A plastic hood covers a motor on a robot's turret. Its edge stands on a flat, sloping, milled seat, and chips and splashed coolant must not get in between.

Measured up the slope from a datum on the seat's centre line:
- A raised spigot inside the hood runs from 9 to 272.5 mm and is 153 mm wide. Its two upper corners are cut off, from 235.5 mm along the side to 47.5 mm from the centre line at the end. All corners have a radius of 14 mm.
- The seat reaches 11 mm out from the spigot at the lower end and 8 mm at the upper end. Along the sides it ends at the turret's flank, 82 mm from the centre line. The flank rounds in at the lower corners, to 78 mm at 10 mm up the slope, and on one side a recess takes it back to 68 mm from 253 mm on.
- The hood's edge is 3 to 4 mm thick. Its outer face lies at 1 and 278 mm, and 80 mm from the centre line.
- Screwed down, the hood leaves 2 mm above the seat.
- Four M4 screws hold it, so little force is available.
- Fitters take the hood off often.
- 1,000 a year.

The gap is 2 mm and four small screws must close it on a thin plastic edge, so the seal has to be soft. I use closed-cell foam, which takes up no coolant, 3 mm thick. The hood squeezes it by a third.

It is one closed ring, cut on a steel-rule die, so there is no joint to leak. Its inner outline is that of the spigot, which locates it without glue while the hood is off.

The band is 4.5 mm wide at the sides, where it reaches 1 mm past the hood's outer face. It is 5.5 mm wide at the upper end and 10 mm at the lower end, where the hood's edge stands farther from the spigot. It stays within the seat at both ends, and by 1 mm along the sides. At both lower corners and at the recess its outer edge hangs over the flank by up to 2 mm. That does no harm, as the hood's edge still presses it against the seat farther in. The outer corners have a radius of 18 mm and follow the spigot's.

The part in CadQuery (millimetres):

```python
"""Hood gasket."""

import cadquery as cq


def mirrored(spots):
    """The same places, on the other side of the centre line."""
    return [(u, -v) for u, v in spots]


HOOD_FOAM = 3
SPIGOT, HOOD_GASKET = (9, 272.5, 76.5, (37, 29), 14), (-1, 278, 81, (38, 29.5), 18)  # along the slope: start, end, half width, cut corners, radius


def cut_oblong(start, end, half, corner, radius):
    """A rounded plate along x, with both corners at its end cut off."""
    side = [(start, -half), (end - corner[0], -half), (end, corner[1] - half)]
    return (
        cq.Workplane("XY")
        .polyline(side + mirrored(side)[::-1])
        .close()
        .extrude(HOOD_FOAM)
        .edges("|Z")
        .fillet(radius)
    )


gasket = cut_oblong(*HOOD_GASKET).cut(cut_oblong(*SPIGOT))

result = gasket
```
